- Job: carry two cameras and two ears on a robot's nodding head.
- Datum: the middle of the tilt axis, which runs sideways.
- Tilt servo: 16 mm horns at both ends of the axis, outer faces 29 mm apart, with M2 threads on a 12 mm circle. The case reaches 10 mm ahead and behind, and 9.5 mm above the axis. It stays still while this part tilts 60° down and 20° up.
- Snout: an open cup round the servo, which stays still with it. Its rim lies 2 mm above the axis, is 43 mm wide and reaches 22 mm ahead. Its walls are 1.6 mm thick and close in to 24 mm wide at the foot, 49 mm below the axis. Two slots in its back, from 14 to 18 mm out, let the cheeks through.
- Cameras: 16 mm in diameter and 16 mm long with a 14 mm lens, looking forward, 60 mm apart and 22 mm above the axis. Their leads leave at the back.
- Ears: hollow, starting 39 mm out and 42 mm up, leaning 27° outward. Each has a socket 14 mm deep, 5.4 x 10.4 mm inside.
- Load: 1 N m from the servo; knocks on the ears in falls.
- Four a year.

Cameras, ears and servo horns all sit at different places and angles. Machined, that would be an assembly of brackets whose errors add up between the two cameras. Sintered, it is one piece, and four a year need no mould.

Two 3 mm cheeks lie on the horns, 29 mm apart, each held by two M2 screws with sunk heads. A 5 mm rod joins them behind the servo. It runs 17.6 mm from the tilt axis, so it passes the corner of the servo's case, 13.8 mm out, with 1.3 mm to spare as the head nods.

Each cheek carries an egg-shaped housing, 24 mm wide and 31 mm high. The camera slides in from behind and stops on a step, with the lens looking through a 14.2 mm hole. The step sets both cameras equally far forward. The bore is 16.2 mm wide, since sintered holes come out tight: at 16 mm, the camera's own size, it would keep the camera out and leave no room for the glue that holds it.

With the head 60° down, a full egg runs into the snout's rim by 0.15 mm. So each housing has a flat, 1 mm deep, on its lower front toward the servo. It passes the rim with over 0.8 mm to spare, and leaves 1.4 mm of wall over the camera's bore.

The ears push on to flat stalks, 5 x 10 mm, and one small screw holds each, so a broken ear can be changed alone. But in nylon of 48 MPa, a knock from the side breaks this part before the ear. A cheek, 3 mm thick and 22.5 mm wide above its horn, bears 1.6 N m, or 15 N at the ear's tip, 111 mm away. The stalk, 5 mm thick, bears 2 N m, or 25 N at the ear's tip, 79 mm from its root. Either costs this whole part, and the snout leaves no room for thicker cheeks. So the part is sintered in aluminium AlSi10Mg, which yields at 230 MPa, and the holes for the ears' screws are tapped M2. The cheeks then bear 7.8 N m, or 70 N at the ear's tip, and the stalks more; a harder fall can still bend them, so a spare bar should be kept.

Aluminium gives less than nylon, so the cheeks' inner faces are filed until they slip over the horns. The bar weighs 43 g, with its centre of mass 21 mm from the tilt axis, so holding it takes 0.01 N m of the servo's 1 N m.

CAD program (FreeCAD, mm):

```python
"""Camera bar. Two cheeks on the tilt servo's horns, each with an eye and the stalk of an ear. Sintered in aluminium AlSi10Mg."""

import FreeCAD as App
import Part
from FreeCAD import Vector
from math import pi, sin, tan

SERVO = (20, 34, 23)
HORN_H = 3
HORN_CIRCLE = 12
CAMERA_D, CAMERA_LENGTH, LENS_D = 16, 16, 14  # M12 x 0.5 lens
EYE_AT, EYE = (30, 22), (12, 11, 15.5)  # centre; half the width and depth, a value that is not used, half the height
EAR_AT, EAR_LEAN, STALK_D, STALK_IN = (39, 42), 27, 5, 14
STALK_Y, EYE_ARM_Y = (-6, 4), (-3.5, 9)
YOKE_T, YOKE_R, BRIDGE_AT, BRIDGE_D = 3, 9, (14.5, 10), 5
TILT, RIM_FLAT = 60, 11.5  # degrees down; from an eye's centre to the flat that clears the snout's rim

X = Vector(1, 0, 0)
Y = Vector(0, 1, 0)
Z = Vector(0, 0, 1)


def Outline(x, *nodes):
    """A closed outline in the side plane at x, anticlockwise, through corners (y, z) and rounded corners (y, z, r)."""
    corners = [Vector(x, node[0], node[1]) for node in nodes]
    runs = []
    for k, node in enumerate(nodes):
        corner = corners[k]
        r = node[2] if len(node) > 2 else 0
        if r:
            u = (corners[k - 1] - corner).normalize()
            v = (corners[(k + 1) % len(corners)] - corner).normalize()
            half = u.getAngle(v) / 2
            middle = (u + v).normalize()
            runs.append([corner + u * (r / tan(half)), corner + middle * (r / sin(half) - r), corner + v * (r / tan(half))])
        else:
            runs.append([corner])
    edges = []
    for a, b in zip(runs, runs[1:] + runs[:1]):
        if len(a) == 3:
            edges.append(Part.Arc(*a).toShape())
        edges.append(Part.LineSegment(a[-1], b[0]).toShape())
    return Part.Face(Part.Wire(edges))


def Bore(shape, point, normal, *steps):
    """A hole down from a point on a face in steps (diameter, depth)."""
    for d, depth in steps:
        shape = shape.cut(Part.makeCylinder(d / 2, depth, point, normal * -1))
    return shape


def Faceted(sections):
    """A ruled loft through polygons."""
    return Part.makeLoft([Part.makePolygon(points + points[:1]) for points in sections], True, True)


YOKE_X = SERVO[2] / 2 + HORN_H
EAR_PLACE = App.Placement(Vector(EAR_AT[0], 0, EAR_AT[1]), App.Rotation(Y, EAR_LEAN))

(x, z), (front, back) = EYE_AT, EYE_ARM_Y

yoke = Outline(YOKE_X, (0, -YOKE_R, 0), (YOKE_R - 2, 2 - YOKE_R, 4), (BRIDGE_AT[0] + BRIDGE_D, BRIDGE_AT[1] - 1, 2), (BRIDGE_AT[0], BRIDGE_AT[1] + BRIDGE_D - 1, 2),
               (EYE_ARM_Y[1] + 0.5, z - 4), (-4, z - 4), (-4, YOKE_R - 1, 2), (-YOKE_R, 4, 3), (-YOKE_R, -4, 3), (-4, -YOKE_R)).extrude(X * YOKE_T)

bridge = Part.makeCylinder(BRIDGE_D / 2, 2 * (YOKE_X + 1), Vector(-YOKE_X - 1, *BRIDGE_AT), X)

arm = Faceted([[Vector(px, py, pz) for py, pz in ((front, low), (back, low), (back, high), (front, high))]
               for px, low, high in ((YOKE_X + 1, z - 11, z - 4.5), (x - 6, z - 7, z + 1.5))])

ellipse = Part.Ellipse(Vector(0, 0, EYE[2]), Vector(EYE[0], 0, 0), Vector(0, 0, 0))
profile = Part.Wire([Part.ArcOfEllipse(ellipse, 0, pi).toShape(),
                     Part.LineSegment(Vector(0, 0, -EYE[2]), Vector(0, 0, EYE[2])).toShape()])
eye = Part.Face(profile).revolve(Vector(0, 0, 0), Z, 360)
way = App.Rotation(X, -TILT).multVec(Vector(-1, 0, -1)).normalize()  # toward the snout's rim, with the head down
eye = eye.cut(Part.makeCylinder(EYE[0], 2, way * RIM_FLAT, way))
eye = eye.translated(Vector(x, 0, z))

stalk = Part.makeBox(STALK_D, STALK_Y[1] - STALK_Y[0], 12 + STALK_IN, Vector(-STALK_D / 2, STALK_Y[0], -12))
stalk = stalk.makeFillet(1, [e for e in stalk.Edges if e.BoundBox.ZLength > 12])
stalk = stalk.transformed(EAR_PLACE.toMatrix())

half = yoke.fuse(arm).fuse(eye).fuse(stalk)
half = Bore(half, Vector(x, EYE[0] + 1, z), Y, (CAMERA_D + 0.2, EYE[0] + 1 + CAMERA_LENGTH / 2 - 2), (LENS_D + 0.2, 2 * EYE[0] + 2))
for y in (HORN_CIRCLE / 2, -HORN_CIRCLE / 2):
    half = Bore(half, Vector(YOKE_X + YOKE_T, y, 0), X, (4.2, 1.6), (2.2, YOKE_T))
length = -2 * STALK_Y[0] + 1
cross_hole = Part.makeCylinder(1.6 / 2, length, Vector(0, -length / 2, STALK_IN / 2), Y)  # core hole, tapped M2
half = half.cut(cross_hole.transformed(EAR_PLACE.toMatrix()))

bar = bridge.fuse(half).fuse(half.mirror(Vector(0, 0, 0), X)).removeSplitter()

result = bar
Part.show(result)
```
